Twin road wheels of a tracked robot turn on a common 12 mm axle. Your part holds the axle's two bearings in the end of a suspension arm. Fourteen to a robot, so 2,100 a year.

The arm is 20 thick with a 35 mm bore. Counting from its middle, each wheel's inner face is at 31 and the wheel is 22 wide; a hollow in that face is 10 deep and 86 across. Bearings are sealed 6001: 12 × 28 × 8. A spacer 16 across lies between their inner rings. The track's guide lugs pass 37 from the axle.

The pair of wheels carries 405 N, and 1.2 kN in a blow. In turns the ground pushes sideways with 240 N, 69 below the axle. The hub mustn't walk out of the arm.

Side push is what needs room: 240 N × 69 mm = 17 N m, which the bearings resist as a couple. I want them far apart, so the hub is 72 long and runs 5 into each wheel's hollow. The bearings' middles are then 64 apart, each under its own wheel, and the couple adds only 260 N to each.

It is a plain turned sleeve in 6061-T6. Over the arm's 20 mm it measures 35.05, a press fit in 35. Both ends are 34.9, so it enters freely and only the seat is forced.

A 39 mm collar, 3 thick, meets one face of the arm. A groove at the other face takes a 35 × 1.5 circlip, so side load can't push the hub out either way.

Each end is bored 27.98 and 8 deep for a bearing. The 24 mm bore between leaves a lip behind each outer ring and clears the spacer.

CAD program (CadQuery, mm):

```python
"""Wheel hub. Pressed into the arm up to its collar, and locked by a circlip."""

import cadquery as cq

EDGE = 0.5  # lead-in chamfer of turned pieces
GRIP = 0.05  # interference of a press fit
SEAT_GRIP = 0.02  # of a bearing's outer ring, N7
WHEEL_BEARING = (12, 28, 8, 17.1)  # 6001: bore, outside, width, inner ring
HUB_HALF = 36  # the hub reaches into the wheels' hollows, so that a bearing stands under each wheel
WHEEL_HUB_D, WHEEL_HUB_BORE, WHEEL_HUB_COLLAR, WHEEL_HUB_LEAD = 35, 24, (39, 3), 0.1
ARM_T = 20
CLIP_35 = (33, 1.5)
CLIP_PLAY = 0.1


def disc(d, z, height):
    return cq.Workplane("XY", origin=(0, 0, z)).circle(d / 2).extrude(height)


HUB_GROOVE = -ARM_T / 2 - CLIP_35[1] - CLIP_PLAY

lead, (collar, collar_t) = WHEEL_HUB_D - WHEEL_HUB_LEAD, WHEEL_HUB_COLLAR
seat = WHEEL_BEARING[1] - SEAT_GRIP

hub = (
    disc(lead, -HUB_HALF, 2 * HUB_HALF)
    .union(disc(WHEEL_HUB_D + GRIP, -ARM_T / 2, ARM_T))
    .union(disc(collar, ARM_T / 2, collar_t))
)

# A bearing's seat in each end, and the lip between them.
hub = (
    hub.cut(disc(WHEEL_HUB_BORE, -HUB_HALF, 2 * HUB_HALF))
    .cut(disc(seat, -HUB_HALF, WHEEL_BEARING[2]))
    .cut(disc(seat, HUB_HALF - WHEEL_BEARING[2], WHEEL_BEARING[2]))
)

# Each square edge gets a lead-in, save on a step too low for one, like the press seat's.
hub = hub.faces("<Z or >Z").edges().chamfer(EDGE)
hub = hub.edges(cq.selectors.RadiusNthSelector(0)).chamfer(EDGE)  # lip
hub = hub.edges(cq.selectors.RadiusNthSelector(-1)).chamfer(EDGE)  # collar

groove = (
    cq.Workplane("XY", origin=(0, 0, HUB_GROOVE))
    .circle(collar / 2)
    .circle(CLIP_35[0] / 2)
    .extrude(CLIP_35[1] + CLIP_PLAY)
)

result = hub.cut(groove)
```
